- Closes a robot's dust bin, holds its filter down and serves to lift the bin out.
- Datum: robot's centre, z from the ground.
- Bin: x −15.4 to 81.4, y ±65.4, corners 12, one (+x, +y) 24; wall 1.4, rim z 58.4 with a 0.25 chamfer inside; the sides lean in by 0.6° on the way down. Outside, a step faces down at z 50.6; below it the wall lies 1.4 further in.
- Filter pack: fills the mouth, top at z 54.55 when squeezed by 0.45. It must also be pressed round its 27.4 hole at (40, 0), on a solid ring 33 across. Air crosses above it to that hole.
- The robot's lid presses down at z 59.6.
- Finger scoops beside the bin: x 20 to 46, out to y ±79, down to z 44.
- Opened by hand every few days.
- 200,000 a year; no moving cores in the tool.

Only 1.2 is left between the bin's rim and the robot's lid, so the lid is a flat ABS plate of that thickness with everything else below it.

A skirt enters the mouth with 0.15 clearance and presses the filter's edge down. Three pegs do the same round the hole. Between them stays a space 3.85 high, through which the air crosses.

Tabs 20 wide reach 4 past the bin over the scoops, for the thumbs. From each hangs a hook, 13 wide at its root, that catches under the bin's step. Its barb overlaps by about 0.5 and must bend out by 0.6 to pass the rim. On an arm of 8.7 that strains it by 1.5 × 1.2 × 0.6 / 8.7² = 1.4%, close to what ABS bears repeatedly, so its life is to be tested. The holding face slopes by 45° from level. A slope of 30° would be about the angle at which ABS begins to slide on ABS, 27 to 31° for a friction of 0.5 to 0.6, so a pull on the tab might lock the hook instead of opening it. Bending the arm clear takes about 11 N, and a pull of 3 to 4 times that, at most 33 to 44 N on a tab, then opens it without a separate release; this is to be tested along with its life. Lifting the tab pulls open the outer corner between arm and tab, where a sharp corner could start a crack, so it has a radius of 0.6.

Over each barb the plate has a window. The mould reaches down through it, on tapered sides, and needs no moving core.

The model, in build123d:

```python
"""Bin lid."""

from collections import namedtuple
from functools import cache
from math import cos, radians, sin, tan
from build123d import *

WALL, THIN, LIGHT = 1.6, 1.4, 1.2           # wall thicknesses: shells; housings; small pieces
DRAFT, FINE, SHUT_OFF = 1, 0.6, 3           # degrees: walls; bosses, ribs and cores; where steel shuts on steel
LEAD_IN = 0.3
LIGHT_R = LIGHT / 2
ROOT_R = WALL / 4
HOOK_LAND = 0.4
Hook = namedtuple("Hook", "width thick barb slope nose tail")       # slope of the holding face; the lead-in ends nose below the catch, the arm tail further
FAN_X = 40
INLET_D = 28
BIN = (-15.4, 81.4, -65.4, 65.4)
BIN_CORNER_R = 12
BIN_KEY_R = 24
LEDGE_Z = 52
BIN_TOP_Z = 58.4
SCOOP_WIDTH = 26
BIN_HOOK = Hook(13, LIGHT, 1.2, 45, 3, 0)           # at 30 degrees the holding face could lock by friction
BIN_HOOK_STANDOFF = 0.6
SKIRT_PLAY = 0.15
FILTER_THICK = 1.5
FILTER_SQUEEZE = 0.45
GRID_THICK = 1.5
FILTER_Z = LEDGE_Z - FILTER_SQUEEZE
ADD, CUT, KEEP = Mode.ADD, Mode.SUBTRACT, Mode.INTERSECT
CENTRE = [(0, 0)]


def polar(r, angle, x=0, y=0):
    return x + r * cos(radians(angle)), y + r * sin(radians(angle))


def oblong(sides, r=0, grow=0):
    """A rectangle (x0, x1, y0, y1) with corners of radius r, grown all round."""
    x0, x1, y0, y1 = sides
    with BuildSketch() as sketch, Locations(((x0 + x1) / 2, (y0 + y1) / 2)):
        size = (x1 - x0 + 2 * grow, y1 - y0 + 2 * grow)
        RectangleRounded(*size, r + grow) if r else Rectangle(*size)
    return sketch.sketch


def about(x, y, along_x, along_y):
    return x - along_x / 2, x + along_x / 2, y - along_y / 2, y + along_y / 2


def circles(d, points=CENTRE):
    with BuildSketch() as sketch, Locations(*points):
        Circle(d / 2)
    return sketch.sketch


def profile(points, plane=Plane.XZ, fillets=()):
    """A closed outline; fillets are (index of the corner, radius)."""
    with BuildSketch(plane) as sketch:
        Polygon(*points, align=None)
        for k, r in fillets:
            fillet(sketch.vertices().sort_by_distance(Vector(*points[k]))[0], r)
    return sketch.sketch


def prism(sketch, z0, z1, angle=DRAFT, r=0):
    """The sketch at z0, drawn to z1 and narrowing on the way by the draft angle; r rounds the edge at z1."""
    with BuildPart() as body:
        extrude(Pos(Z=z0) * sketch, abs(z1 - z0), dir=(0, 0, z1 - z0))
        if angle:
            sides = [f for f in body.faces() if abs(f.normal_at().Z) < 0.5]
            draft(sides, Plane((0, 0, z0), z_dir=(0, 0, z1 - z0)), angle)
        if r:
            fillet(body.faces().sort_by(Axis.Z, reverse=z1 > z0)[0].edges(), r)
    return body.part


def pad(sketch, z0, z1, angle=DRAFT, mode=ADD, r=0):
    add([solid for face in sketch.faces() for solid in prism(face, z0, z1, angle, r).solids()], mode=mode)


def pocket(sketch, z0, z1, angle=DRAFT, r=0):
    pad(sketch, z0, z1, angle, CUT, r)


def bin_corners(grow=0):
    """One corner is rounder than the others, so that bin, filter and bin lid each fit one way only."""
    x0, x1, y0, y1 = BIN[0] - grow, BIN[1] + grow, BIN[2] - grow, BIN[3] + grow
    return [(x0, y0, BIN_CORNER_R + grow), (x1, y0, BIN_CORNER_R + grow), (x1, y1, BIN_KEY_R + grow), (x0, y1, BIN_CORNER_R + grow)]


def bin_outline(grow=0):
    corners = bin_corners(grow)
    return profile([(x, y) for x, y, _ in corners], Plane.XY, [(k, r) for k, (_, _, r) in enumerate(corners)])


def barb_heights(hook, catch, standoff):
    """The middle of a barb's land, and its heel on the arm."""
    slope = tan(radians(hook.slope))
    heel = catch - 0.1 + standoff * slope
    return heel - hook.barb * slope - HOOK_LAND / 2, heel


def snap_hook(hook, root, catch, standoff):
    """A hook that hangs from root; its barb points to +x and passes under an edge at catch. The mould shuts along its tapered sides."""
    (land, heel), nose = barb_heights(hook, catch, standoff), catch - hook.nose
    tip, lean = nose - hook.tail, tan(radians(FINE))
    back = (root - heel) * lean
    with BuildPart() as body:
        face = [(-back, root), (0, heel), (hook.barb, land + HOOK_LAND / 2), (hook.barb, land - HOOK_LAND / 2), (0, nose)] + [(-hook.tail * lean, tip)] * bool(hook.tail)
        # a foot inside the tab, from whose underside a radius leads into the arm's outside
        foot = -hook.thick - back - 2 * LIGHT_R
        outside = [((heel - z) * lean - hook.thick, z) for z in (tip, BIN_TOP_Z)]
        extrude(profile([(foot, root), *face, *outside, (foot, BIN_TOP_Z)], fillets=[(-2, LIGHT_R)]), hook.width, both=True)
        pad(oblong(about(0, 0, 10, hook.width)), root, tip, SHUT_OFF, KEEP)
    return body.part


def barb_window(hook, root, catch, standoff):
    """The room over a barb, down which the mould reaches to form it: flush with the hook's sides, and leaning away from the barb."""
    (land, heel), top, lean = barb_heights(hook, catch, standoff), root + 3 * WALL, tan(radians(FINE))
    half = hook.width / 2 - (root - land) * tan(radians(SHUT_OFF))
    with BuildPart() as window:
        pad(oblong((-hook.thick, hook.barb, -half, half)), land, top, -SHUT_OFF)
        extrude(profile([((heel - land) * lean, land), (hook.width, land), (hook.width, top), ((heel - top) * lean, top)]), hook.width, both=True, mode=KEEP)
    return window.part


BIN_HOOKS = [Location(((BIN[0] + BIN[1]) / 2, side * (BIN[3] + BIN_HOOK_STANDOFF)), -side * 90) for side in (1, -1)]
BIN_CATCH = BIN_HOOK, BIN_TOP_Z + 0.3, LEDGE_Z - THIN, BIN_HOOK_STANDOFF


@cache
def make_bin_lid():
    grid_top, top = FILTER_Z + FILTER_THICK + GRID_THICK, BIN_TOP_Z + LIGHT
    with BuildPart() as lid:
        pad(bin_outline(), BIN_TOP_Z, top, 0)
        # the skirt stands in the bin's mouth; it and three pegs press the filter down, at its edge and round its hole
        pad(bin_outline(-THIN - SKIRT_PLAY), BIN_TOP_Z, grid_top, FINE)
        fillet(lid.faces().filter_by(Axis.Z).sort_by(Axis.Z)[1].inner_wires()[0].edges(), ROOT_R)
        chamfer(lid.faces().sort_by(Axis.Z)[0].edges(), LEAD_IN)
        pocket(bin_outline(-2 * THIN), grid_top, BIN_TOP_Z, FINE, LIGHT_R)
        pad(circles(2, [polar(INLET_D / 2 + 1.1, a, FAN_X) for a in (0, 120, 240)]), BIN_TOP_Z, grid_top)
        # thumb tabs over the finger scoops; from each a hook catches under the bin's step, and is moulded through a window
        pad(oblong(about((BIN[0] + BIN[1]) / 2, 0, SCOOP_WIDTH - 6, 2 * BIN[3] + 8), 2), BIN_TOP_Z, top, 0)
        for place in BIN_HOOKS:
            add(place * barb_window(*BIN_CATCH), mode=CUT)
            add(place * snap_hook(*BIN_CATCH))
    return lid.part


result = make_bin_lid()
```
